Please design the link between a ball screw and the knee of a walking robot. Each robot has two, so 40 a year.

Datum is the screw's end face, with z along the screw towards the knee. The screw is 10 mm across, is kept from turning, and has an M5 thread 10 mm deep in its end. The knee pin is a 6 mm steel pin, 22 mm long, along x at z 47. It must stay fixed in your part. The shin's nose turns on it; the nose is 9.8 mm wide, centred on x 0, and reaches about 11 mm from the pin towards the screw.

The shin turns 90° about the pin. A cover leaves a channel 23.2 mm wide in x. The screw pulls or pushes with 1,050 N continuously and 3,100 N at peak.

The nose has to sit in the middle of the load, so the link is a fork: two 6 mm blades with a 10 mm slot, which leaves 0.1 mm a side. At 22 mm overall it clears the channel by 0.6 mm a side.

The blades are 12 mm deep. At the pin hole the section is 2 × 6 × (12 − 6) = 72 mm², so the peak pull gives 43 MPa. The pin presses on its seats with the same 43 MPa. 7075 carries that easily and keeps the moving mass low.

The pin seats are reamed 0.02 mm under size to grip the pin. An 8 mm foot takes one M5 screw, whose 8.5 mm head lies in the slot and is reached from the open end. The head ends at z 13, well clear of the nose. The part is milled from a block, and the slot's 1.5 mm corner radii suit a small cutter. But they leave only 10 − 2 × 1.5 = 7 mm of flat floor: on that alone the 8.5 mm head would ride 0.2 mm up on them, and the screw could work loose. So the slot stops at z 8.2, and a flat spotface 9.5 mm across, cut from the open end, seats the head at z 8. Its cutter has 0.25 mm a side in the slot.

The model, in FreeCAD:

```python
"""Knee link. Twin blades from the ball screw to the knee pin."""

import FreeCAD as App
import Part
from FreeCAD import Vector

X, Z = Vector(1, 0, 0), Vector(0, 0, 1)
METRIC = {2: (0.4, 2.4, 3.8), 3: (0.5, 3.4, 5.5), 4: (0.7, 4.5, 7), 5: (0.8, 5.5, 8.5), 6: (1, 6.6, 10)}
PRESS = 0.02
KNEE_LINK = 47


def clearance(mouth, along, size, depth, bored):
    hole = Part.makeCylinder(METRIC[size][1] / 2, depth, mouth, along)
    bore = Part.makeCylinder((METRIC[size][2] + 1) / 2, bored, mouth, along)
    return hole.fuse(bore)


def pivot_seat(mouth, along, d, depth):
    """A hole in metal that is reamed H7 under size, to grip an ISO 2338 m6 pin."""
    return Part.makeCylinder((d - PRESS) / 2, depth, mouth, along)


link = Part.makeBox(22, 12, KNEE_LINK + 6, Vector(-11, -6, 0))
top_edges = [e for e in link.Edges if e.CenterOfMass.z > KNEE_LINK + 5.9 and abs(e.CenterOfMass.y) > 5.9]
link = link.makeFillet(5.9, top_edges)

slot = Part.makeBox(10, 14, 70 - 8.2, Vector(-5, -7, 8.2))
floor_edges = [e for e in slot.Edges if e.CenterOfMass.z < 8.3 and abs(e.CenterOfMass.x) > 4.9]
link = link.cut(slot.makeFillet(1.5, floor_edges))

link = link.cut(pivot_seat(Vector(11, 0, KNEE_LINK), -X, 6, 22))
link = link.cut(clearance(Vector(0, 0, 10), -Z, 5, 10, bored=2))  # a spotface at z 8 keeps the screw's head off the slot's corner radii

result = link.removeSplitter()
Part.show(result)
```
